A flat air duct in a robot vacuum leads from the dust bin to the fan and needs its top closed airtight for good, 50,000 times a year. From the robot's middle on the floor (x left, y aft, z up), the ABS duct's rim is at z 64.5 with 1.6 mm walls; inside it is 100 mm wide at its rear mouth, y 57, and narrows forward to a 17 mm radius round the fan's axis at (-32, -24). The bin's foam gasket presses on the mouth and needs a seat from z 62.3 to 64.5 above the opening; a rib of the shell bears down at the fan's axis from above, the deck lies at z 70, and the fan pulls up to 2,700 Pa.

Suction on about 63 cm² presses the lid inward with 17 N, and the shell's rib adds to that at the fan. A plain 1.6 mm plate on the duct's outline takes both, since the walls carry it everywhere but at the open rear, where a flange stiffens it.

It is moulded in ABS like the duct, so the two can be welded ultrasonically, which seals the joint without another gasket. Two flat faces wouldn't weld airtight all round, so a pointed rib, 0.3 mm high and 0.6 mm wide at the root, runs under the lid along the middle of the duct's walls, from one end of the mouth round to the other. It melts first and spreads over the rim in a film less than 0.1 mm thick, so the lid still comes down to its place. A rim 1 mm deep and about 1.15 mm thick drops inside the duct's walls with 0.15 mm to spare and locates the lid for welding. It stays open at the rear, where the air comes in.

There a strip hangs down to z 62.3 and gives the bin's gasket its upper seat. Its face stops at y 56.89, because the duct's drafted face has leaned back by that much at the rim, so the foam meets one even surface. The flange, 3 mm high, runs across above it.

CAD program (CadQuery, mm):

```python
"""Intake lid."""

import math
import cadquery as cq

MOUTH_Y = 57.5
FAN_AT = (-32, -24)
FAN_EYE = 30
INTAKE_X, INTAKE_Z = 50, (56.1, 64.5)
DUCT_T = 1.6
OUTLET_Z = (56.3, 62.3)


def polar(r, degrees, centre=(0, 0)):
    return (centre[0] + r * math.cos(math.radians(degrees)), centre[1] + r * math.sin(math.radians(degrees)))


def intake_outline(t, rear):
    """Plan of the intake duct's inside, so much wider."""
    r, x = FAN_EYE / 2 + 2 + t, INTAKE_X + t
    return (
        cq.Sketch()
        .segment((x, rear), (-x, rear))
        .segment((-x, FAN_AT[1] + 6))
        .segment(polar(r, 180, FAN_AT))
        .arc(polar(r, 180, FAN_AT), polar(r, 245, FAN_AT), polar(r, 310, FAN_AT))
        .segment((x - 18, 27 - t / 2))
        .segment((x, 51 - t / 2))
        .close()
        .assemble()
        .vertices("not >Y")
        .fillet(6)
        .reset()
    )


INTAKE_FACE = MOUTH_Y - 0.5

high = INTAKE_Z[1]
seat_y = MOUTH_Y - 2
seat_depth = INTAKE_FACE - 0.11 - seat_y
under = cq.Workplane("XY", origin=(0, 0, high))

roof = under.placeSketch(intake_outline(DUCT_T, INTAKE_FACE - 0.15)).extrude(DUCT_T)
flange = cq.Workplane("XY", origin=(0, seat_y, high)).box(
    2 * (INTAKE_X + 6), seat_depth, 3, centered=(True, False, False)
)

# the gasket's upper seat
seat = cq.Workplane("XY", origin=(0, seat_y, OUTLET_Z[1])).box(
    2 * (INTAKE_X - 0.1), seat_depth, high - OUTLET_Z[1], centered=(True, False, False)
)

# locates it for welding
locator = (
    under.placeSketch(intake_outline(-0.15, MOUTH_Y - 4))
    .extrude(-1)
    .cut(under.placeSketch(intake_outline(-1.3, 70)).extrude(-1))
)

# the pointed rib that melts onto the duct's walls; at 43 degrees its sides leave a narrow flat at the tip
rib = (
    under.placeSketch(intake_outline(DUCT_T / 2 + 0.3, INTAKE_FACE - 0.15))
    .extrude(-0.3, taper=43)
    .cut(under.placeSketch(intake_outline(DUCT_T / 2 - 0.3, 70)).extrude(-0.3, taper=-43))
)

result = roof.union(flange).union(seat).union(locator).union(rib)
```
